In a drone's quick-release camera mount, a round circuit board 41 mm across must be covered, and a spring's push led past it. From the board's upper face, a ring-shaped wall 40 to 44 mm across ends 2.2 mm below, and a wave spring 38 by 44.8 mm bears down with 40 N at 4.8 mm above, turning 35 degrees against the cover each time the camera is fitted. A contact disc 24 mm across rises through the middle to that same 4.8 mm, components on the board are 1.2 mm high, and two 2.2 mm tapping screws at x ±17.5, with heads 4.2 across and 1.8 high, go through cover and board into bosses below; 200 are needed a year.

The spring's 40 N must not bend the board. A skirt 1 mm thick therefore goes down round the board's edge, 0.4 mm clear of it, and stands on the wall below. Over its 134 mm² the push is only 0.3 MPa, so sintered PA12 is ample, and at 200 a year it needs no tool.

The top is a flat ring 1.2 mm thick at the spring's height, rounded at its outer edge so that the spring slides over it as the mount turns. Its middle is open, 24.8 mm across, and leaves 0.4 mm round the contact disc.

Two 7.2 mm posts stand on the board at the screws, so one pair of screws holds board and cover. The heads lie in 4.6 mm counterbores whose floors are at 2.8 mm. They end at 4.6, 0.2 mm under the spring.

The model, in build123d:

```python
"""Controller cap. Shares its two screws with the controller, and passes the bayonet spring's push to the base's neck; z = 0 is that board's upper face."""

from build123d import *

CLEAR = {2: 2.4, 2.5: 2.9, 3: 3.4, 3.9: 4.3, 4: 4.5}    # clearance holes
BAYONET_D = 44
BAYONET_H = 5
CAP_TOP = 12
CONTACTS_D = 24
CONTROLLER_Z = 6
CONTROLLER_SCREW_X = 17.5
CONTROLLER_TOP, CAP_SEAT = CONTROLLER_Z + 1.2, 2.8
CENTRE = [(0, 0)]


def pair(x, y=0, about=(0, 0)):
    return [(about[0] + i * x, about[1] + i * y) for i in (-1, 1)]


def station(axis, a0, a1):
    """The sketch plane of a feature that runs from a0 to a1 along x (drawn in y, z), y (x, z), z (x, y) or a plane's normal."""
    if isinstance(axis, Plane):
        return axis.offset(a0)
    return {"x": Plane.YZ.offset(a0), "y": Plane.XZ.offset(-a1), "z": Plane.XY.offset(a0)}[axis]


def rounds(d, a0, a1, at=CENTRE, axis="z", mode=Mode.ADD):
    with BuildSketch(station(axis, a0, a1)) as outline:
        with Locations(*at):
            Circle(d / 2)
    extrude(outline.sketch, a1 - a0, mode=mode)


def holes(d, a0, a1, at=CENTRE, axis="z"):
    rounds(d, a0, a1, at, axis, Mode.SUBTRACT)


def anticlockwise(points):
    area = sum(a[0] * b[1] - b[0] * a[1] for a, b in zip(points, [*points[1:], points[0]]))
    return points if area > 0 else points[::-1]


def figure(points, plane=Plane.XY):
    """A closed outline through points; a third number rounds that corner."""
    with BuildSketch(plane) as outline:
        Polygon(*[p[:2] for p in anticlockwise(points)], align=None)
        for x, y, r in (p for p in points if len(p) == 3):
            fillet(outline.vertices().sort_by_distance((x, y, 0))[0], r)
    return outline.sketch


def turned(profile, on=Plane.XY, mode=Mode.ADD):
    """Revolves (radius, height) about the plane's normal."""
    revolve(figure(profile, Plane(on.origin, on.x_dir, -on.y_dir)), Axis(on.origin, on.z_dir), mode=mode)


r, skirt, top, hole = BAYONET_D / 2, BAYONET_H - CONTROLLER_TOP, CAP_TOP - CONTROLLER_TOP, CONTACTS_D / 2 + 0.4
with BuildPart() as cap:
    turned([(r - 1.1, skirt), (r - 0.1, skirt), (r - 0.1, top, 0.8), (hole, top), (hole, top - 1.2), (r - 1.1, top - 1.2, 0.9)])
    rounds(7.2, 0, top - 1, pair(CONTROLLER_SCREW_X))
    holes(CLEAR[2], 0, top, pair(CONTROLLER_SCREW_X))
    holes(4.6, CAP_SEAT, top, pair(CONTROLLER_SCREW_X))

result = cap.part
```
